- Joins a cylinder tube to an end block in a pneumatic slide, and lets the air through.
- Datum: z = 0 on the end block's inner face, z pointing into the tube.
- Block side: a bore of 14 mm, 5 mm deep, sealed with an O-ring 11.5 × 1.5 mm.
- Tube side: rim at z = 4; outside 17.9 mm, bore 16 mm, opened to 17 mm over the first 1.5 mm; sealed with an O-ring 13.5 × 1.5 mm.
- A rubber ring, 14 mm inside with a 2 mm cord, lies on the block's face. Squeezed to 1.6 mm, it must press the part onto the tube's rim with about 110 N.
- The piston comes as near as z = 17.2: at the stroke's end it stands at 19.5, and 0.7 MPa pushes it up to 2.3 mm ahead of the stopped carriage.
- Air: up to 0.7 MPa and 100 cm³/s. Drag on the tube is at most 11 N.
- Tube lengths vary slightly.
- 1000 a year, two in each slide.

Because tube lengths vary, neither seal may depend on end pressure. Both O-rings seal radially, in grooves 2 mm wide that leave 1.2 mm for the 1.5 mm cord, a squeeze of one fifth. The tube's groove is centred 5 mm past the rim, clear of the opened mouth.

A flange of 18 mm, 2.4 mm thick, lies between the rubber ring and the tube's rim. Air on the unequal bores pushes the spigot off the rim with 0.7 × π/4 × (16² − 14²) = 33 N. With 11 N of drag that is 44 N, well under the ring's 110 N, so the tube has no end play.

The pilot is 13.94 mm and the nose 15.85 mm, both loose enough to slide in by hand. The nose ends at z = 14, 3.2 mm from the piston at its nearest, with a chamfer to lead into the tube. A 4 mm hole passes the air at 8 m/s.

All features are round on one axis, so it is turned from 6061-T6 bar.

The model, in CadQuery:

```python
"""Spigot. The end block's inner face is z = 0; the nose points into the tube along +z."""

import cadquery as cq

BORE = 16
BREAK = 0.3  # broken edges and lead-ins
SEAL_LEAD = 1  # length of the chamfers that seals are drawn over
SEAT_D = 14
PILOT_L, PILOT_PLAY, FLANGE_D, FLANGE_T, NOSE_L, NOSE_PLAY, SPIGOT_BORE = 4, 0.06, 18, 2.4, 10, 0.15, 4
GROOVE_W = 2
GROOVE_H = 1.2
PILOT_GROOVE, NOSE_GROOVE = 2, 5  # middle of each groove, from the end block's face and from the flange
CUSHION_GAP = 1.6
TUBE_SEAT = CUSHION_GAP + FLANGE_T


def half_section(profile):
    """The sketch of a piece of revolution about z, from its (diameter, z) outline."""
    return cq.Workplane("XZ").polyline([(d / 2, z) for d, z in profile]).close()


def ring(outside, hole, length):
    return cq.Workplane("XY").circle(outside / 2).circle(hole / 2).extrude(length)


PILOT_D, NOSE_D = SEAT_D - PILOT_PLAY, BORE - NOSE_PLAY
SPIGOT_GROOVES = [(SEAT_D - 2 * GROOVE_H, -PILOT_GROOVE), (BORE - 2 * GROOVE_H, TUBE_SEAT + NOSE_GROOVE)]  # root diameter, middle

tip = TUBE_SEAT + NOSE_L
spigot = (
    half_section([(0, -PILOT_L), (PILOT_D, -PILOT_L), (PILOT_D, CUSHION_GAP), (FLANGE_D, CUSHION_GAP), (FLANGE_D, TUBE_SEAT),
                  (NOSE_D, TUBE_SEAT), (NOSE_D, tip - SEAL_LEAD), (NOSE_D - SEAL_LEAD, tip), (0, tip)])
    .revolve(360, (0, 0), (0, 1))
    .faces("<Z").edges().chamfer(BREAK)
    .faces(">Z").workplane().hole(SPIGOT_BORE)
)
for root, z in SPIGOT_GROOVES:
    spigot = spigot.cut(ring(FLANGE_D, root, GROOVE_W).translate((0, 0, z - GROOVE_W / 2)))

result = spigot
```
